- Stops a bolt from crushing a thin-walled box section between two deck plates.
- The plates are 50 mm apart face to face, and the sleeve touches both.
- An M5 stainless steel bolt runs through it, tightened to about 5 kN.
- It stands in 10.2 mm holes through the box section's upper and lower walls.
- Aluminium plates and beams surround it, outdoors and sometimes wet.
- Number needed: 8,100 a year.

The clamping force must go from plate to plate without crushing the beam's 50 mm high walls. A plain ring does that, 10 mm outside, 6 mm inside and 50 mm long.

The outside leaves 0.2 mm in the beam's holes, so the sleeve drops in by hand. The bore leaves 0.5 mm all round the bolt, which takes up small errors between the drilled plates. The ring's area is 50 mm², so 5 kN gives 100 MPa, well below the yield of 6061-T6. The same metal as the plates and beams avoids a corrosion couple with them. The stainless bolt still makes one if water gets into the bore, so its plain shank is greased before it goes in.

At 8,100 a year it is faced and parted from drawn tube on a lathe, with no drilling. Length is the one size that matters: a short sleeve would let the beam take the squeeze, and a long one would leave the beam loose between the plates. At the beam's own height, 100 MPa shortens the sleeve by 100 / 69,000 x 50 = 0.07 mm. The walls take a share, but they can't shorten by more than that, so they stay within 100 MPa too, and the plates grip the beam. The sleeve is cut to within 0.05 mm of the height that the beams measure: at the long end 0.02 mm of grip is left, and at the short end the walls shorten by at most 0.12 mm, or 170 MPa, still below yield.

CAD program (CadQuery, mm):

```python
"""Crush sleeve."""

import cadquery as cq

FRAME_H = 50
CRUSH_D = 10
CRUSH_BORE = 6

d = CRUSH_D
inside = CRUSH_BORE
height = FRAME_H

result = cq.Workplane("XY").circle(d / 2).circle(inside / 2).extrude(height)
```
